Our red 16 A wall plug to IEC 60309-2 needs its earth contact, 20,000 a year. It carries no current in normal use, but up to 1.5 kA for the moment before a breaker trips.

Sizes in mm, z inward from the plug's mouth:
- The contact length is 7 across. It starts at z = 0.5 and must enter the wall socket without catching.
- The plastic carrier is a disc from z = 37 to 40 with a 7.16 hole. Behind it stands a sleeve with a 9.7 bore, slotted 6 wide on the side facing outward.
- A plate closes the sleeve at z = 56 and leaves a 6 hole for the core.

The pin must not move when the plug is pushed in or pulled out. A 2.5 mm² core with a ferrule comes in from behind and is connected by hand with a screwdriver, through the slot. The plug is used outdoors, at -25 to +40 °C.

Everything here lies on one axis except a cross hole, so I turn it from bar. C360 brass cuts cleanly and takes a thread well. Nickel plating protects it in damp air.

The 7 mm shank has 38 mm². Brass conducts about a quarter as well as copper, so the shank equals some 10 mm² of copper, four times the core. The core remains the limit in a fault. A 2 mm radius at the tip leads the pin into the wall socket.

Behind the carrier the pin widens to a head of 9.5 mm, from z = 40 to 56. The head fills the space between disc and plate, so the pin can move neither way.

A 3.5 mm bore, 10 mm deep, takes the ferruled core. An M3 hole meets it from the side, 4.5 mm from the end. The wall there is 3 mm, which gives six turns of thread, and the head of an M3 screw passes the 6 mm slot.

The model, in build123d:

```python
"""Earth pin."""

from build123d import *

UP = (Align.CENTER, Align.CENTER, Align.MIN)
EARTH_D = 7
PIN_TIP, PIN_NOSE, HEAD_Z, HEAD_END, HEAD_D = 0.5, 2, 40, 56, 9.5  # the pins' terminal heads
WIRE_BORE = 3.5
WIRE_DEPTH = 10
TERMINAL_Z = 51.5


def turned(*points):
    """A solid of revolution about z, from (diameter, z) points."""
    with BuildPart() as part:
        with BuildSketch(Plane.XZ):
            Polygon(*[(d / 2, z) for d, z in points], align=None)
        revolve(axis=Axis.Z)
    return part.part


d = EARTH_D

with BuildPart() as pin:
    add(turned((0, PIN_TIP), (d, PIN_TIP), (d, HEAD_Z), (HEAD_D, HEAD_Z), (HEAD_D, HEAD_END), (0, HEAD_END)))
    fillet(pin.faces().sort_by(Axis.Z)[0].edges(), PIN_NOSE)
    with Locations((0, 0, HEAD_END)):
        Hole(WIRE_BORE / 2, WIRE_DEPTH)
    with Locations(Plane.YZ * Pos(0, TERMINAL_Z)):  # M3 for the terminal screw
        Cylinder(1.5, HEAD_D, align=UP, mode=Mode.SUBTRACT)

result = pin.part
```
